The moving half of a robot's wrist carries the last drive and its tool. Its two axes, the bend and the tool's spin, cross at right angles, and that crossing is the datum.

On the bend axis, 42 mm out, sits a reducer's output flange: 50 mm across, eight M4 threads and a 4 mm pin hole on a 42 mm circle, and a cable tube's flange of 31 mm in its middle. The fixed half's face stands 46 mm out on that side, and the reducer's fixed case, 60 mm across, ends 45 mm out. Straight above the bend axis that face has a 5 mm slot; a stepped key in it and in a slot of this part sets the joint's zero, with the tool straight down. On the spin axis, 78 mm down, hangs the tool drive's housing: 92 mm across, pilot 60 mm, four M4 on 71 mm. Its motor, 40 mm square, rises to 10 mm above the datum, with three plugs facing away from the reducer that must be reached by hand. Peak torques are 50 N·m in bend and 30 N·m in spin. There is coolant about. Volume: 300 a year.

The part is a hollow box round a motor, with three machined openings. Sand-cast A356, hardened at the foundry, gives that shape in one piece at 300 a year, and milling from three sides finishes it.

The outside is 92 mm wide and rounded about the bend axis, then runs down to a round foot for the drive housing. The sides are about 9 mm thick.

The reducer's flange sits in a 50 mm register 2 mm deep, against an 8 mm wall. The rim ends 2 mm short of the fixed half's face and 1 mm short of the reducer's case. Eight M4 screws go in from inside: at 3.5 kN each they hold 8 × 3,500 × 0.15 × 0.021 = 88 N·m by friction, against 50. The pin is pressed into this wall, because a sealed reducer can't be backed up while pressing.

The lower bore is 60 mm, and the motor measures at most 57 mm over its corners, so it passes. Opposite the reducer is an opening of 56 × 72 mm, through which the plugs go on. Its flat rim has five M3 threads for a gasketed lid. At the other two joints metal meets metal, and coolant would creep through to the plugs, so both are closed with flange sealant at assembly. An O-ring finds no room at the reducer: outside the screw holes only 1.75 mm of its flange is left. There the sealant goes thinly on the register's wall. The flange pushes it into the corner, away from the reducer's running gap, and the face that holds by friction stays dry. At the drive housing it goes round the pilot, inside the four screws, and so also stops what comes in by their holes. Whoever opens either joint has to clean it and seal it afresh.

The part in build123d (millimetres):

```python
"""Wrist body. J5 is the bend axis, along y, and J6 the tool's spin, along z."""

import math
from bisect import bisect
from functools import cache
from itertools import accumulate
from typing import NamedTuple
from build123d import *

X, Y, Z = Vector(1, 0, 0), Vector(0, 1, 0), Vector(0, 0, 1)
HERE, FLIP = Location(), Rot(180, 0, 0)
PITCH = {3: 0.5, 4: 0.7, 5: 0.8, 6: 1.0, 8: 1.25, 10: 1.5, 12: 1.5, 16: 1.5, 23: 1.0, 25: 1.5, 32: 1.5}  # from 12 up: threads of glands and connectors
CLEARANCE = {3: 3.4, 4: 4.5, 5: 5.5, 6: 6.6, 8: 9, 10: 11, 16: 18}
COUNTERBORE = {3: 6.5, 4: 8, 5: 10, 6: 11, 10: 18}
DRILL_POINT = 0.5 / math.tan(math.radians(59))  # height of a drill's cone, times its diameter
REAMING = 0.2  # left in a drilled hole for the reamer
PRESS = 0.03  # a pressed pin's hole is reamed so much under size; the pin itself is m6
LEAD = 0.5  # lead-in chamfer
DRAFT = 1.5
STOCK = 2.5  # on the machined faces of castings
CAST_FILLET = 2.5
PRINT = 30  # length of a core print
NOTCH_WIDTH = 5


class Bolts(NamedTuple):
    """A bolt circle: diameter, count, thread, angle of the first hole, and the places that stay empty."""
    circle: float
    count: int
    m: int
    start: float = 0
    empty: tuple = ()


class Holes(NamedTuple):
    """Like holes, each at a place whose z points out of the face. Depths count from that place."""
    places: tuple
    d: float
    depth: float
    kind: str = "drill"  # or tap, ream
    through: bool = True
    counterbore: tuple = (0, 0)  # diameter, depth
    countersink: float = 0
    above: float = 0  # metal that stands over the place

    @property
    def drill_d(self):
        return {"drill": self.d, "ream": round(self.d - REAMING, 1), "tap": self.d - PITCH.get(self.d, 0)}[self.kind]

    @property
    def drill_depth(self):
        return self.depth + (0 if self.through else {"drill": 0, "ream": 1, "tap": 3 * PITCH.get(self.d, 0)}[self.kind])

    def cutters(self):
        r, core, (wide, deep) = self.d / 2, self.drill_d / 2, self.counterbore
        if wide:
            mouth = [(wide / 2, self.above), (wide / 2, -deep), (r, -deep)]
        elif self.countersink:
            mouth = [(self.countersink / 2 + self.above, self.above), (r, r - self.countersink / 2)]
        else:
            mouth = [(r, self.above)]
        end = [(0, -self.depth)] if self.through else [(core, -self.depth), (core, -self.drill_depth), (0, -self.drill_depth - DRILL_POINT * self.drill_d)]
        cutter = Solid.revolve(half_section([(0, self.above), *mouth, (r, -self.depth), *end]), 360, Axis.Z)
        return [place * cutter for place in self.places]

    def seats(self):
        """Where the heads of the screws bear."""
        return [place * Pos(0, 0, -self.counterbore[1]) for place in self.places]


class Seat(NamedTuple):
    """A stepped bore under a face: (diameter, depth, lead-in) for each step."""
    face: Location
    steps: tuple
    above: float = 0

    def cutters(self):
        points, top = [(0, self.above)], self.above
        for d, depth, lead in self.steps:
            points += [(d / 2 + lead, top), (d / 2, top - lead), (d / 2, -depth)]
            top = -depth
        return [self.face * Solid.revolve(half_section([*points, (0, top)]), 360, Axis.Z)]


class Notch(NamedTuple):
    """A mastering slot along a face's x. A stepped key lies in it and in the fixed half's slot when the bend is at its reference:
    forearm level, tool straight down"""
    face: Location
    start: float
    end: float
    depth: float

    def cutters(self):
        with BuildSketch(mode=Mode.PRIVATE) as slot:
            SlotOverall(self.end - self.start, NOTCH_WIDTH)
        return [self.face * Pos((self.start + self.end) / 2, 0) * Solid.extrude(slot.sketch.face(), -Z * self.depth)]


def facing(origin, out):
    """A face's place: z points out of it."""
    return Plane(origin, x_dir=Y if abs(out.X) > 0.5 else X, z_dir=out).location


def ring(face, bolts, z=0, turn=HERE):
    return tuple(face * Rot(0, 0, bolts.start + 360 * k / bolts.count) * Pos(bolts.circle / 2, 0, z) * turn for k in range(bolts.count) if k not in bolts.empty)


def spots(face, points, z=0, turn=HERE):
    return tuple(face * Pos(x, y, z) * turn for x, y in points)


def tapped(places, m, depth, through=False, above=0):
    return Holes(places, m, depth, "tap", through, above=above)


def cleared(places, m, depth, sunk=0, above=0):
    return Holes(places, CLEARANCE[m], depth, counterbore=(COUNTERBORE[m], sunk) if sunk else (0, 0), above=above)


def reamed(places, d, depth, through=False):
    return Holes(places, d, depth, "ream", through)


def chamfered(points):
    """An outline of (r, z) corners; a third number breaks that corner."""
    out = []
    for before, corner, after in zip(points[-1:] + points[:-1], points, points[1:] + points[:1]):
        if len(corner) == 2:
            out.append(corner)
            continue
        for other in (before, after):
            share = corner[2] / math.dist(corner[:2], other[:2])
            out.append(tuple(round(c + (o - c) * share, 4) for c, o in zip(corner[:2], other[:2])))
    return [p for p, q in zip(out, out[1:] + out[:1]) if math.dist(p, q) > 1e-6]


def half_section(points):
    """The face that is revolved about Z."""
    return Face(Wire.make_polygon([(r, 0, z) for r, z in chamfered(list(points))]))


def rounded_section(points):
    """The same with radii in place of chamfers."""
    face = half_section([p[:2] for p in points])
    for r, z, radius in (p for p in points if len(p) == 3):
        face = face.fillet_2d(radius, [face.vertices().sort_by_distance((r, 0, z))[0]])
    return face


def beyond(face, size=600):
    """All that a facing cut takes away."""
    return face * Solid.make_box(size, size, size / 4, Plane((-size / 2, -size / 2, 0)))


def drafted(face, pull, reach, size=600):
    """All that lies beyond a face's machining stock, which slopes away from the parting to 'reach' on each side."""
    slope, plane = math.tan(math.radians(DRAFT)), Plane(face.position, x_dir=pull, z_dir=Plane(face).z_dir)
    ridge = STOCK - 0.5 + reach * slope
    roof = [(-size / 2, ridge - slope * size / 2), (0, ridge), (size / 2, ridge - slope * size / 2), (size / 2, size / 4), (-size / 2, size / 4)]
    return plane * Solid.extrude(Face(Wire.make_polygon([(u, -size / 2, w) for u, w in roof])), Y * size)


def core_section(steps, start, end):
    """Half section of a round core from z = start to end: (radius, z where it begins) for each step. Its shoulders and ends slope, and its corners are round."""
    slope, points = math.tan(math.radians(2 * DRAFT)), [(0, start)]
    for (r, z), (r_next, z_next) in zip(steps, [*steps[1:], (0, end)]):
        for rise, corner, way in ((r - points[-1][0], z, 1), (r - r_next, z_next, -1)):
            points.append((r, corner + way * slope * rise, min(CAST_FILLET, 0.8 * rise)) if rise > 0 else (r, corner))
    return rounded_section([*points, (0, end)])


def section(x, y0, y1, half_height, n):
    """The outline across X at x. n: 2 an ellipse, 6 nearly square. Full sections lean in from the parting at z = 0."""
    y, half, edges = (y0 + y1) / 2, (y1 - y0) / 2, []
    lean = math.tan(math.radians(DRAFT)) * half_height * min(n - 2, 1)
    turns = [k * math.pi / 400 for k in range(401)]
    rise = [abs(math.sin(t)) ** (2 / n) if 0 < k < 400 else 0 for k, t in enumerate(turns)]
    for high in (half_height, -half_height):
        fine = [Vector(x, y + (half - lean * r) * math.copysign(abs(math.cos(t)) ** (2 / n), math.cos(t)), high * r) for t, r in zip(turns, rise)]
        run = [0, *accumulate((b - a).length for a, b in zip(fine, fine[1:]))]
        marks = [(bisect(run, s := run[-1] * k / 12) - 1, s) for k in range(1, 12)]
        points = [fine[0], *(fine[i] + (fine[i + 1] - fine[i]) * ((s - run[i]) / (run[i + 1] - run[i])) for i, s in marks), fine[-1]]
        ways = [Vector(0, -lean, way * high).normalized() * (run[-1] / 12) for way in (1, -1)]
        edges.append(Edge.make_spline(points, ways, parameters=list(range(13)), scale=False))
    return edges


def even(rows, count=16):
    """Rows at even steps, on curves that pass through the given ones and never overshoot them."""
    steps = [b[0] - a[0] for a, b in zip(rows, rows[1:])]
    rates = [[(v - u) / h for u, v in zip(a, b)] for a, b, h in zip(rows, rows[1:], steps)]
    slopes = [rates[0], *([2 * p * q / (p + q) if p * q > 0 else 0 for p, q in zip(a, b)] for a, b in zip(rates, rates[1:])), rates[-1]]
    for i in range(count):
        s, k = i * sum(steps) / (count - 1), 0
        while k < len(steps) - 1 and s > steps[k]:
            s, k = s - steps[k], k + 1
        t, h = s / steps[k], steps[k]
        yield [(1 + 2 * t) * (1 - t) ** 2 * a + t * (1 - t) ** 2 * h * p + t * t * (3 - 2 * t) * b + t * t * (t - 1) * h * q
               for a, b, p, q in zip(rows[k], rows[k + 1], slopes[k], slopes[k + 1])]


def flowing(rows):
    """A smooth solid along X through rows of (x, y0, y1, half height, n)."""
    return Solid.make_loft([Wire(section(*row)) for row in even(rows)])


def knuckle(rows, origin, way):
    """The same, closed by a barrel about Y at its first row. It runs from origin along way."""
    arch = section(*rows[0])[0]
    barrel = Solid.revolve(Face(Wire([arch, Edge.make_line(arch @ 1, arch @ 0)])), 180, Axis((0, 0, 0), -Y)).transform_geometry(Matrix())
    return Plane(origin, x_dir=way, z_dir=way.cross(Y)) * flowing(rows).fuse(barrel).solid()


WRIST_OFFSET = 100  # along the bend axis, from the forearm's middle, where J5_OUTPUT_Y counts from, to the datum


class Reducer(NamedTuple):
    """z = 0 is the output face; the case lies below it."""
    out_d: float
    nose_d: float
    flange_d: float
    pilot_d: float
    nose: float  # depths under the output face at which nose, flange and pilot begin
    flange: float
    pilot: float
    length: float
    disc: float  # thickness of the output flange
    gear_d: float  # flexspline or carrier
    case_bolts: Bolts
    out_bolts: Bolts
    dowel: Bolts
    o_ring: tuple  # bore, cord, depth of its face
    grease: Bolts = None  # where the grease leaves a cycloidal reducer's output face


WAVE_17 = Reducer(50, 60, 80, 58, 3, 14, 24, 34, 12, 44, Bolts(71, 8, 4, 22.5), Bolts(42, 8, 4, 22.5), Bolts(42, 1, 4, 180), (59, 1.5, 24))


class Sleeve(NamedTuple):
    """A cable sleeve; its flange stands on z = 0 and its tube reaches down."""
    outside: float
    bore: float
    length: float
    flange_d: float
    bolts: Bolts
    lip: float = 0  # bore of a lip in its mouth, for a grommet

    @property
    def profile(self):
        mouth = [(self.lip / 2, SLEEVE_FLANGE, LEAD), (self.lip / 2, LIP_UNDERSIDE), (self.bore / 2, LIP_UNDERSIDE)] if self.lip else [(self.bore / 2, SLEEVE_FLANGE, 1)]
        return [(self.bore / 2, -self.length, 0.3), (self.outside / 2, -self.length, 0.3), (self.outside / 2, 0), (self.flange_d / 2, 0, 0.3),
                (self.flange_d / 2, SLEEVE_FLANGE, 0.3), *mouth]

    @property
    def holes(self):
        return cleared(ring(Pos(0, 0, SLEEVE_FLANGE), self.bolts), self.bolts.m, SLEEVE_FLANGE)


SLEEVE_FLANGE = 2
LIP_UNDERSIDE = -1
J5_SLEEVE = Sleeve(18, 16, 132, 31, Bolts(24.5, 3, 3))
J5_OUTPUT_Y = -58
J5_UNIT = facing((0, J5_OUTPUT_Y, 0), -Y)
BODY_ROWS = [(0, -52, 62, 46, 4), (10, -52, 62, 46, 4), (44, -52, 60, 45, 3.6), (64, -48, 51, 45, 2.5), (76, -45, 45, 45, 2), (84, -45, 45, 45, 2)]
BODY_ROOM_ROWS = [(0, -31, 32, 37, 6), (10, -31, 32, 37, 6), (42, -31, 32, 36, 5), (54, -29, 30, 31, 3), (62, -27, 27, 27, 2), (68, -27, 27, 27, 2)]
BODY_NEAR_Y, BODY_FAR_Y, BODY_DROP, BODY_WALL, BODY_BORE = -38, 44, 78, 8, 60
BODY_LID = (38, 54, 10)
BODY_RIM = 10
BODY_NEAR, BODY_FAR, BODY_SOLE = facing((0, BODY_NEAR_Y, 0), -Y), facing((0, BODY_FAR_Y, 0), Y), facing((0, 0, -BODY_DROP), -Z)
J5_OUTPUT = Pos(0, WRIST_OFFSET, 0) * J5_UNIT
BODY_LID_SCREWS = [(0, 33), (33, 0), (-33, 0), (31, -47), (-31, -47)]
J6_HOUSING_BOLTS = WAVE_17.case_bolts._replace(count=4, start=45)
# Flange sealant closes two joints at assembly: on the wall of j5_seat's register, and round the drive housing's pilot in j6_seat
BODY_FEATURES = dict(
    j5_seat=Seat(BODY_FAR, ((WAVE_17.out_d, BODY_FAR_Y - J5_OUTPUT.position.Y, LEAD), (J5_SLEEVE.flange_d + 2, BODY_FAR_Y - J5_OUTPUT.position.Y + BODY_WALL, 0))),
    j5_screws=cleared(ring(J5_OUTPUT, WAVE_17.out_bolts, turn=FLIP), 4, BODY_WALL),
    j5_dowel=reamed(ring(J5_OUTPUT, WAVE_17.dowel, turn=FLIP), WAVE_17.dowel.m - PRESS, BODY_WALL, through=True),
    floor=Seat(J5_OUTPUT * Pos(0, 0, BODY_WALL), ((53, 0, 0),), above=5),
    lid=tapped(spots(BODY_NEAR, BODY_LID_SCREWS), 3, 7),
    zero=Notch(BODY_FAR * Rot(0, 0, -90), 41, 53, 6),
    j6_seat=Seat(BODY_SOLE, ((BODY_BORE, 28, LEAD),)),
    j6_screws=tapped(ring(BODY_SOLE, J6_HOUSING_BOLTS), 4, 10))


def lid_outline(inset=0):
    """The wrist body's lid: a round head on straight sides."""
    head, depth, corner = BODY_LID
    with BuildSketch() as outline:
        Circle(head - inset)
        Rectangle(2 * (head - inset), depth - inset, align=(Align.CENTER, Align.MAX))
        fillet(outline.vertices().group_by(Axis.Y)[0], corner)
    return outline.sketch.face()


@cache
def body_casting():
    with BuildPart() as casting:
        add(knuckle(BODY_ROWS, (0, 0, 0), -Z))
        for face in (BODY_NEAR, BODY_FAR, BODY_SOLE):
            add(drafted(face, X, BODY_ROWS[0][3]), mode=Mode.SUBTRACT)
    return casting.part


@cache
def body_core():
    with BuildPart() as core:
        add(knuckle(BODY_ROOM_ROWS, (0, 0, 0), -Z))
        revolve(BODY_SOLE * core_section([(BODY_BORE / 2 - STOCK, -22)], -22, PRINT), Axis.Z)
        extrude(BODY_NEAR * Pos(0, 0, PRINT) * lid_outline(BODY_RIM), amount=PRINT + 16, dir=Y)
    return core.part


@cache
def make_wrist_body():
    with BuildPart() as body:
        add(body_casting())
        add(body_core(), mode=Mode.SUBTRACT)
        for face in (BODY_NEAR, BODY_FAR, BODY_SOLE):
            add(beyond(face), mode=Mode.SUBTRACT)
        for feature in BODY_FEATURES.values():
            add(feature.cutters(), mode=Mode.SUBTRACT)
    return body.part


result = make_wrist_body()
```
